A camera hangs between two arms of a gimbal's yoke, and this is the one that carries the tilt motor. Positions count from the tilt axis, along the arm toward the yoke's cross beam.

- The motor's flat back has four M2.5 threads on a 21 mm circle at 45°. In its middle the end of the hollow shaft stands out 2.4 mm, with a 14 mm clip, 0.9 mm thick, on it; both turn. A lead runs from the driver through the shaft to a sensor under the camera.
- The beam's end, 10 x 26 mm, lies from 116 to 126 mm, on the motor's side, with two M3 threads at 121 mm, 16 mm apart.
- A 36 x 40 mm driver case sits on the outer side, centred at 31 mm, on two M2.5 screws 29 mm apart. The motor's leads must cross to it, at its far end.

Motor, camera and cradle weigh about 1.5 kg. A 2 g landing makes that 29 N, and with the yoke rolled to 30° half of it acts sideways. The picture suffers if the arm flexes. 3,000 are built yearly.

Sideways stiffness decides the thickness. Upright, the arm is a deep plate and hardly bends; rolled to 30°, it takes up to 15 N across its flat side, 121 mm from the beam's screws. In 6 mm aluminium, 26 mm wide, that gives about 15 MPa at the beam's screw holes and 0.3 mm of flex, even if the other arm took nothing.

The outline is laser-cut from plate and the holes are drilled in soft jaws. It is 36 mm wide round the motor and under the driver case, then tapers to the beam's 26 mm, since the far end needs no more.

The motor's screws sit in 2.8 mm deep counterbores, and a 14.5 mm hole clears the clip and opens the way into the hollow shaft. The driver case screws straight into tapped holes. A 10 mm hole at 66 mm, beyond the case, takes a grommet, through which the leads reach the driver's plugs.

The model, in CadQuery:

```python
"""Tilt arm."""

from math import cos, radians, sin
import cadquery as cq

SIDES = (-1, 1)
CLEAR = {2.5: 2.7, 3: 3.2, 4: 4.1}


def polar(r, angle, centre=(0, 0)):
    return (centre[0] + r * cos(radians(angle)), centre[1] + r * sin(radians(angle)))


DRIVE_L = 37
DRIVE_HOLE_D = 14.5
DRIVE_SCREW_R = 10.5
DRIVE_SCREWS = [polar(DRIVE_SCREW_R, 45 + 90 * i) for i in range(4)]
CASE = (36, 40, 15)
CASE_OFFSET = 31
CASE_SCREW_Y = 14.5
TILT_X = -121
ROLL_BACK_X = 42  # back of the motor behind the cross beam; like TILT_X, it counts from the aircraft's centre toward the tail
MOUNT_T, MOUNT_HALF = 6, 18
ROLL_X = ROLL_BACK_X - DRIVE_L
BEAM_T = 10
BEAM_H = 26
BEAM_SCREW_Z = 8
YOKE_L = ROLL_X - TILT_X
YOKE_CABLE_X = 66
YOKE_GROMMET_D = 10

CASE_FIXINGS = [(CASE_OFFSET, s * CASE_SCREW_Y) for s in SIDES]
COUNTERBORE = (5, 2.8)


def drive_seat(tail):
    """Round about a drive's axis, and running out through the points of the tail."""
    return (
        cq.Workplane("XY")
        .polyline([(0, -MOUNT_HALF), *[(x, -y) for x, y in tail], *tail[::-1], (0, MOUNT_HALF)])
        .threePointArc((-MOUNT_HALF, 0), (0, -MOUNT_HALF))
        .close()
        .extrude(MOUNT_T)
        .edges("|Z")
        .edges("not <X")
        .fillet(2.8)
    )


YOKE_TAIL = [(CASE_OFFSET + CASE[0] / 2, MOUNT_HALF), (YOKE_L - BEAM_T, BEAM_H / 2), (YOKE_L, BEAM_H / 2)]
YOKE_FIXINGS = [(YOKE_L - BEAM_T / 2, s * BEAM_SCREW_Z) for s in SIDES]

result = (
    drive_seat(YOKE_TAIL)
    .faces(">Z")
    .workplane(origin=(0, 0, MOUNT_T))
    .pushPoints([(0, 0)])
    .hole(DRIVE_HOLE_D)
    .pushPoints(DRIVE_SCREWS)
    .cboreHole(CLEAR[2.5], *COUNTERBORE)
    .pushPoints(CASE_FIXINGS)
    .hole(2.5)  # Threads stand at their major diameter.
    .pushPoints(YOKE_FIXINGS)
    .hole(CLEAR[3])
    .pushPoints([(YOKE_CABLE_X, 0)])
    .hole(YOKE_GROMMET_D)
)
```
